- Half of the block that carries both legs of a toy robot. One part number must serve left and right, meeting at the centre plane.
- Datum: centre plane and hip axis; z outward, x rearward, y up.
- Pelvis: its side wall runs from z 28.3 to 30.3, with a window 20.7 high and 34.2 deep.
- Thigh: swings 15° each way. It bears in a 12.2 mm bore from z 30.9 and an 11.8 mm bore from z 46.4.
- A 4 mm steel rod passes through both halves at x 12.
- A centring spring, 6.5 mm across and 12 long, lies upright at x −11.5, z 30.35, partly in the thigh. It pushes with 3 to 6 N.
- A foot lead runs from the pelvis into the thigh. Its plug needs a 7.5 mm hole.
- Loads per leg: 50 N down, or 20 N sideways at 164 mm below the axis.
- 120,000 a year.

One part for both sides means that everything must match when the second is turned upside down. Rod and spring therefore lie level with the axis, and the two joint screws sit at y +6 and −6: a well at one, a pilot at the other. Three small keys on each half enter the other.

The leg hangs on a 12 mm journal that reaches z 49.6, so both walls of the thigh bear on it. It is bored 7.6 mm for the lead. The sideways pull is the hard case: 20 × 164 / 140 mm³ = 23 MPa at the root, against 4 MPa for the 50 N. The slot where the lead leaves faces forward, on the neutral axis of that bending. ABS under such a stress cracks from sharp corners, so the root has a 0.5 mm radius, about a quarter of the journal's wall. The well of the joint screw trims only the thin outer edge of it, by 0.14 mm. The thigh has just 0.1 mm of room round the journal and 0.15 mm to the block, and a plain bore would rub on the radius. A 0.7 mm chamfer at the mouth of the 12.2 mm bore is therefore asked of the thigh's designer: it opens the mouth to 13.6 mm, and the radius ends at 13 mm.

The box is 34.6 × 21 mm with 1.8 mm walls. Two ribs above and below end 0.3 mm inside the pelvis wall and keep the block from shifting sideways. Moulded ABS gives all this without slides.

The model, in build123d:

```python
"""Hip block half. Two of these, one upside down, make the hip block. The journal carries both walls of the thigh.
A short lead for the foot is laid in each half before they are joined: its plug passes the journal's bore, and it leaves by the slot."""

import math
from build123d import *

LEG_X = 43
WALL = 2
RIB = 1.2
DRAFT = 1
CORE_DRAFT = 0.7
LEAST_DRAFT = 0.55
SCREW = 2.3
SCREW_LONG = 8
PILOT, SCREW_HOLE, BOSS, WELL, WELL_FLOOR = 0.8 * SCREW, 2.6, 4.6, 5, 1.2
PILOT_DEEP = SCREW_LONG - WELL_FLOOR + 0.8
PELVIS_SIDE = 30.3
THIGH_INNER = [(20, 12.1), (-18.2, 12.1, 2), (-24.3, 21.7, 4), (-70, 21.7)]
HIP_BLOCK, HIP_JOURNAL, HIP_JOURNAL_END, HIP_SCREW = (17.3, 10.5), 12, LEG_X + 6.6, (7, 6)
LINK_X = 12
LINK_PIN = 4
HIP_SPRING, HIP_SPRING_LONG, HIP_SPRING_X = 6.5, 12, -11.5
ALONG_Y = Plane((0, 0, 0), x_dir=(0, 0, -1), z_dir=(0, 1, 0))


def tan(degrees):
    return math.tan(math.radians(degrees))


def oblong(wide, high, r=0.0, x=0.0, y=0.0):
    return [(x + i * wide / 2, y + k * high / 2, r) for i, k in ((1, -1), (1, 1), (-1, 1), (-1, -1))]


def outline(corners, inset=0.0, z=0.0):
    """The closed wire through rounded corners, set in by inset. Radii that don't fit their sides shrink."""
    if sum(a[0] * b[1] - b[0] * a[1] for a, b in zip(corners, corners[1:] + corners[:1])) < 0:
        corners = corners[::-1]
    count, points = len(corners), [Vector(c[0], c[1], z) for c in corners]
    sides = [points[(k + 1) % count] - points[k] for k in range(count)]
    ways = [side.normalized() for side in sides]
    turns = [math.atan2(ways[k - 1].cross(ways[k]).Z, ways[k - 1].dot(ways[k])) for k in range(count)]
    radii = [c[2] if len(c) > 2 else 0 for c in corners]
    legs = [r * abs(math.tan(t / 2)) for r, t in zip(radii, turns)]
    fits = [min(1, 0.97 * sides[k].length / (legs[k] + legs[(k + 1) % count] + 1e-9)) for k in range(count)]
    stops = []
    for k, (a, b, turn) in enumerate(zip(ways[-1:] + ways, ways, turns)):
        corner = points[k] + Vector(0, 0, 1).cross(a + b) * (inset / (1 + a.dot(b)))
        r = max(radii[k] * min(fits[k - 1], fits[k]) - inset * math.copysign(1, turn), 0.15)
        leg = r * abs(math.tan(turn / 2))
        stops.append((corner - a * leg, corner + (b - a).normalized() * r * (1 / math.cos(turn / 2) - 1), corner + b * leg) if radii[k] else (corner,))
    edges = []
    for here, there in zip(stops, stops[1:] + stops[:1]):
        if len(here) > 1:
            edges.append(Edge.make_three_point_arc(*here))
        edges.append(Edge.make_line(here[-1], there[0]))
    return Wire(edges)


def slab(corners, z0, z1, inset=0.0, draft=DRAFT, true=None):
    """An outline drawn from z0 to z1, narrowing toward z1 by the draft; its size is true at z0, or at true."""
    if not draft:
        return Solid.extrude(Face(outline(corners, inset, z0)), (0, 0, z1 - z0))
    inset -= abs((z0 if true is None else true) - z0) * tan(draft)
    return Solid.make_loft([outline(corners, inset, z0), outline(corners, inset + abs(z1 - z0) * tan(draft), z1)], True)


def post(d, z0, z1, at=(0, 0), draft=0.0):
    """A round of diameter d at z0, narrowing toward z1 by the draft."""
    foot, high = Plane((at[0], at[1], z0), x_dir=(0.8, 0.6, 0), z_dir=(0, 0, z1 - z0)), abs(z1 - z0)
    return Solid.make_cone(d / 2, d / 2 - high * tan(draft), high, foot) if draft else Solid.make_cylinder(d / 2, high, foot)


def box(x0, x1, y0, y1, z0, z1):
    return Solid.make_box(abs(x1 - x0), abs(y1 - y0), abs(z1 - z0), Plane((min(x0, x1), min(y0, y1), min(z0, z1))))


def united(*solids):
    return solids[0].fuse(*solids[1:])


def common(a, b):
    return Compound(a.intersect(b).solids())


def roots(part, z):
    """The edges where something stands on a part's level faces at z."""
    return [edge for face in part.faces().filter_by(Plane.XY) if abs(face.center().Z - z) < 1e-4 for wire in face.inner_wires() for edge in wire.edges()]


def notch(solid):
    """An opening in a rim: the solid's upper half, with straight sides below the parting."""
    top = common(solid, box(-200, 200, -200, 400, 0, 100))
    return united(*top.solids(), *[Solid.extrude(f, (0, 0, -3)) for f in top.faces().filter_by(Plane.XY) if abs(f.center().Z) < 1e-4])


def upright(solid, x=0.0, y=0.0):
    """A round piece laid along Y in the parting."""
    return Pos(x, y) * (ALONG_Y * solid)


def boss(x, y, seat, gap=0.0):
    return post(BOSS, seat + gap, 50, (x, y), -CORE_DRAFT)


def pilot(x, y, seat, gap=0.0, deep=PILOT_DEEP):
    return post(PILOT + 0.08, seat + gap - 0.01, seat + gap + deep, (x, y), LEAST_DRAFT)


def tube(x, y, seat, gap=0.0):
    return post(WELL + 2 * RIB, gap - seat, 50, (x, y), -CORE_DRAFT)


def well(x, y, seat, gap=0.0, draft=CORE_DRAFT):
    """The screw's way in: a well down to a floor."""
    return post(WELL, gap - seat + WELL_FLOOR, 55, (x, y), -draft).fuse(post(SCREW_HOLE, gap - seat - 0.1, gap - seat + 2, (x, y)))


HIP_END = LEG_X - THIGH_INNER[0][1] - 0.15
HIP_WALL = 1.8
HIP_CABLE_X = -3
HIP_BORE = 7.6
HIP_ROOT = 0.5  # radius at the journal's root; the thigh's bore needs a 0.7 chamfer to clear it
HIP_SLOT_FROM = LEG_X - 5
HIP_SPRING_AXIS = HIP_END - 0.4  # the spring lies past its middle in the block, and stays there while the thigh goes on
HIP_SPRING_FLOOR = HIP_SPRING_AXIS - HIP_SPRING / 2 - 0.1
HIP_JOINTS = [(HIP_SCREW[0], s * HIP_SCREW[1], 0) for s in (1, -1)]


def hip_form(inset):
    return slab(oblong(2 * HIP_BLOCK[0], 2 * HIP_BLOCK[1], 3), -inset, HIP_END - 1.2 * inset, inset, CORE_DRAFT, 0)


def spring_pocket(floor, face, more=0.0, true=None):
    return slab(oblong(HIP_SPRING + 1, HIP_SPRING_LONG, 0, HIP_SPRING_X), floor - more, face, -more, -CORE_DRAFT, true)


def back_well(at, z0, z1=55, more=0.0):
    """Cores a boss out from behind."""
    return post(WELL - 0.6 + 2 * more, z0 - more, z1, at, -CORE_DRAFT)


def hip_cable_way(more=0.0):
    return notch(upright(post(6 + 2 * more, -12, 12), HIP_CABLE_X))


through, threaded = HIP_JOINTS
keys = [slab(oblong(*size, 0, *at), -1.5, HIP_END - 1, draft=-CORE_DRAFT) for size, at in (((3, RIB), (-15, -5)), ((3, RIB), (15, -3)), ((RIB, 3), (-9, -8)))]
with BuildPart() as block:
    add(hip_form(0))
    add([slab(oblong(1.5, 2 * HIP_BLOCK[1] + 2.6, 0, x), 0, PELVIS_SIDE - WALL - 0.3, draft=CORE_DRAFT, true=15) for x in (-9, 11)])
    add(hip_form(HIP_WALL), mode=Mode.SUBTRACT)
    inside = [tube(*through), boss(*threaded), slab(oblong(3.8, 3, 0, threaded[0], threaded[1] - 2.6), 0, 12, draft=-CORE_DRAFT), post(WELL + 2.6, 9, 50, threaded, -CORE_DRAFT), slab(oblong(HIP_SPRING + 3, HIP_SPRING_LONG + 3, 1, HIP_SPRING_X), HIP_SPRING_FLOOR - RIB, 40, draft=-CORE_DRAFT)]
    inside += [post(d, HIP_END - 8, 40, at, -CORE_DRAFT) for d, at in ((HIP_JOURNAL - 1, (0, 0)), (LINK_PIN + 4.4, (LINK_X, 0)))] + [slab(oblong(1.6, 24), HIP_END - 8, 40, draft=-CORE_DRAFT)]
    add([common(feature, hip_form(0.9)) for feature in inside])
    add([common(key, united(hip_form(HIP_WALL + 0.1), common(hip_form(0.9), box(-30, 30, -30, 30, 0, 40)))) for key in keys])
    add(post(HIP_JOURNAL, HIP_END, HIP_JOURNAL_END, draft=CORE_DRAFT))
    fillet(roots(block.part, HIP_END), HIP_ROOT)  # before the wells are cut, as one touches its edge
    add([post(HIP_BORE, HIP_SLOT_FROM, end, draft=-CORE_DRAFT) for end in (HIP_END - 9, 55)] + [slab(oblong(6, 3, x=-5), HIP_SLOT_FROM, 55, draft=-CORE_DRAFT)], mode=Mode.SUBTRACT)
    add([post(LINK_PIN + 0.05, HIP_END + 0.1, HIP_END - 9, (LINK_X, 0), -CORE_DRAFT), spring_pocket(HIP_SPRING_FLOOR, 35), hip_cable_way()], mode=Mode.SUBTRACT)
    add([well(*through), pilot(*threaded), back_well(threaded, 10.3)], mode=Mode.SUBTRACT)

result = block.part
```
